A 20 kg battery slides into a driverless truck from the rear and must then stay put while the truck drives, brakes and turns. It measures 160 mm across, 198 mm along the slide and 320 mm high. Its lower long edges are rounded to 5 mm, and its leading lower edge has a 4 mm chamfer. Needed are 200 trays a year, to stand on a flat steel deck whose side edge runs 86 mm from the battery's centre line. A separate latch closes the rear, and a rail steadies the battery higher up.

The tray has to guide the battery in, stop it at the front and leave the rear open. One laser-cut S235 sheet, 3 mm thick, does this with three bends and is welded to the deck.

- Two side rims stand 24 mm high and 161 mm apart inside, so the battery has 0.5 mm of play on each side.
- A front lip of the same height, 100 mm wide, is the end stop. It is narrower than the tray, and the side rims start 6 mm behind it, so no corner has to be closed.
- The inside bend radius is 3 mm. The battery's rounded and chamfered edges clear it, and the battery sits flat on the floor.
- The outside width of 167 mm keeps the tray 2.5 mm inside the deck's edge.

The rims only locate the battery, since the rail and latch hold it upright.

The model, in FreeCAD:

```python
"""Battery tray."""

import FreeCAD as App
import Part
from FreeCAD import Vector

BATTERY_X = (-312, -152)
BATTERY_Y = (341, 539)
TRAY_T = 3
TRAY_H = 24
LATCH_W = 100


def size(pair):
    return pair[1] - pair[0]


def round_bottom(box, sides, radius):
    """Rounds the bottom edges of a box whose centres lie at the given (x, y)."""
    bottom = box.BoundBox.ZMin
    edges = [e for e in box.Edges
             if any((e.CenterOfMass - Vector(x, y, bottom)).Length < 1e-4 for x, y in sides)]
    return box.makeFillet(radius, edges)


width, length = size(BATTERY_X) + 2 * TRAY_T + 1, size(BATTERY_Y)

# Channel with a wall on each side
start = 2 * TRAY_T
middle = (start + length) / 2
inner_width = width - 2 * TRAY_T
outside = Part.makeBox(width, length - start, TRAY_H, Vector(-width / 2, start, 0))
outside = round_bottom(outside, [(-width / 2, middle), (width / 2, middle)], 2 * TRAY_T)
inside = Part.makeBox(inner_width, length - start, TRAY_H - TRAY_T, Vector(-inner_width / 2, start, TRAY_T))
inside = round_bottom(inside, [(-inner_width / 2, middle), (inner_width / 2, middle)], TRAY_T)
channel = outside.cut(inside)

# Floor strip that bends up into the latch wall
outside = Part.makeBox(LATCH_W, length + TRAY_T, TRAY_H, Vector(-LATCH_W / 2, -TRAY_T, 0))
outside = round_bottom(outside, [(0, -TRAY_T)], 2 * TRAY_T)
inside = Part.makeBox(LATCH_W, length, TRAY_H - TRAY_T, Vector(-LATCH_W / 2, 0, TRAY_T))
inside = round_bottom(inside, [(0, 0)], TRAY_T)
latch = outside.cut(inside)

result = channel.fuse(latch).removeSplitter()
Part.show(result)
```
